- Two supply leads, each 4 mm thick, run past a pylon coupling along the edge of a shelf plate. This part holds them there; two are used in a device, 6 a year.
- Datum: the shelf's top face z = 0, the coupling's axis x = y = 0. The leads run along x at y = 28.2 and 32.4, z = 4.
- The shelf ends at y = 28 and has an M3 thread, 3 mm deep, at x = 40, y = 17.
- Neighbours: coupling base to x = 25.5; a bracket cap to y = 8.5; a box wall at x = 55; a cable tie, 2.5 mm wide, drawn tight round both leads and butting on this part's end at x = 29.
- The leads already end in a plug when this part is fitted, so they cannot be threaded through a closed hole.
- Load: a tug on a lead by hand. Indoors.

The leads already end in a plug, so they must enter from the side. A slot of 8.8 × 4.6 mm holds both side by side, and a mouth 3.4 mm high opens it away from the coupling. Each 4 mm lead squeezes through the mouth and then stays in. Lengthwise the slot does not grip, as it is 0.6 mm higher than a lead. A tug toward the box is taken by the cable tie: it measures 10.2 × 6 mm round the leads, so it cannot enter the slot and bears on the block's end. A tug on the open run beside the coupling is not held as drawn: it pulls the leads out of the box, and the tie moves off the block. A second tie of the same kind must go round both leads at the block's other end, x = 51, where 4 mm are free before the box wall.

For six a year I print it in PETG. It is printed standing on its end, so the slot runs upright and needs no support. The layers then lie across the leads, and the lips of the mouth flex within a layer instead of splitting between two.

The block is 22 mm long, 30 mm wide and 8 mm high, which leaves 1.7 mm over the slot. It starts 0.5 mm from the bracket cap and reaches past the shelf's edge to where the leads run. One 3.4 mm hole takes the M3 screw. The upper edges are rounded by 2 mm.

CAD program (FreeCAD, mm):

```python
"""Lead guide. Holds the two supply leads on their way past the pylon coupling.

The origin is the middle of its underside, which lies at x = 40, y = 24 on the shelf.
"""

import FreeCAD as App
import Part
from FreeCAD import Vector

CLEAR = {2.5: 2.9, 3: 3.4, 4: 4.5, 5: 5.5, 6: 6.6}
GUIDE_L, GUIDE_W, GUIDE_H, GUIDE_R = 22, 30, 8, 2
GUIDE_AT, GUIDE_SCREW = (40, 24), -7  # its middle on the plate, and its screw from there
POWER_LEAD_Y = (28.2, 32.4)
LEAD_SLOT, GUIDE_MOUTH = (8.8, 4.6), 3.4  # the leads are pushed in from the far side
LEAD_SLOT_Y = sum(POWER_LEAD_Y) / 2

guide = Part.makeBox(GUIDE_L, GUIDE_W, GUIDE_H, Vector(-GUIDE_L / 2, -GUIDE_W / 2, 0))
top_edges = [
    e for e in guide.Edges
    if abs(e.CenterOfMass.z - GUIDE_H) < 1e-6 and abs(abs(e.CenterOfMass.y) - GUIDE_W / 2) < 1e-6
]
guide = guide.makeFillet(GUIDE_R, top_edges)

x = -GUIDE_L / 2
y, z = LEAD_SLOT_Y - GUIDE_AT[1], GUIDE_H / 2
r = LEAD_SLOT[1] / 2
c = LEAD_SLOT[0] / 2 - r  # from the middle of the slot to the centres of its ends
a, b = Vector(x, y - c, z - r), Vector(x, y + c, z - r)
d, e = Vector(x, y + c, z + r), Vector(x, y - c, z + r)
outline = Part.Wire([
    Part.LineSegment(a, b).toShape(),
    Part.Arc(b, Vector(x, y + c + r, z), d).toShape(),
    Part.LineSegment(d, e).toShape(),
    Part.Arc(e, Vector(x, y - c - r, z), a).toShape(),
])
slot = Part.Face(outline).extrude(Vector(GUIDE_L, 0, 0))
mouth = Part.makeBox(GUIDE_L, GUIDE_W, GUIDE_MOUTH, Vector(x, y, z - GUIDE_MOUTH / 2))
hole = Part.makeCylinder(CLEAR[3] / 2, GUIDE_H, Vector(0, GUIDE_SCREW, 0))

result = guide.cut(slot).cut(mouth).cut(hole).removeSplitter()
Part.show(result)
```
